Thin steel doors and skirts close the lower sides of a sweeping robot. A boot or trolley may push there with 480 N, and one stay must be able to take it all. Heights are below the underside of the 5 mm mild steel deck, widths from the robot's middle.

- The skin's inner face is at 298.5 mm. It needs backing from below the latch down to at least 130 mm.
- The deck's edge is at 280 mm.
- A latch pocket lies between 15 and 61 mm down, its back at 274.5 mm.
- The tyre, 165 mm across, has its outer face at 253 mm and its axle 148.5 mm down.
- Two stays a side, of one shape: one 45 mm ahead of the axle, centred on the 1.5 mm joint between door and skirt; the other 120 mm behind the axle.
- 1,600 a year.

The push comes from the side, so the plate stands edge-on to it. 6 mm S235, cut by laser, is welded under the deck, with a 25 mm tab in a slot to place it. At the joint, 6 mm of thickness also backs the edges of both door and skirt, 2.25 mm each.

The outline steps round its neighbours. It comes down inside the latch pocket with 2 mm to spare, passes over the tyre, then steps out below the pocket to the skin and runs down to 143 mm. It stays about 7 mm off the tyre.

The step makes a neck, about 18.7 mm across between two inner corners, and that is the weakest section. With 480 N at the lowest point, 76 mm below the neck, it sees 36.5 N m / 350 mm3 = 104 MPa. The rounded inner corners help there. One outline serves all four places.

The model, in CadQuery:

```python
"""Skirt stay. Hangs from the deck, over the wheel and round the latch, and takes a kick on the skirt or the door.
y runs outward from the robot's middle, and z up from the floor; the deck's underside is at z = 231."""

import cadquery as cq

DECK_LOW = 231
DOOR_STOP_Y = 298.5  # the inner face of door and skirt, which the stay backs
TAB = 4
STAY_TAB = (235, 260)


def hanging_tab(a, b):
    return (
        cq.Workplane("XY", origin=(0, a, DECK_LOW - 1))
        .box(6, b - a, TAB + 1, centered=(True, False, False))
    )


stay = (
    cq.Workplane("YZ")
    .polyline([
        (225, DECK_LOW), (225, 166), (259, 160), (272, 88),
        (DOOR_STOP_Y, 88), (DOOR_STOP_Y, 169), (272.5, 169), (272.5, DECK_LOW),
    ])
    .close()
    .extrude(3, both=True)
)

# the corners against door and skirt, and the one above them
stay = stay.edges("|X and >Y").fillet(3)
stay = stay.edges("|X").edges(cq.selectors.NearestToPointSelector((0, 272.5, 169))).fillet(3)

# the corners over the wheel and round the latch
stay = stay.edges("|X").edges(cq.selectors.BoxSelector((-1, 224, 87), (1, 273, 167))).fillet(6)

result = stay.union(hanging_tab(*STAY_TAB))
```
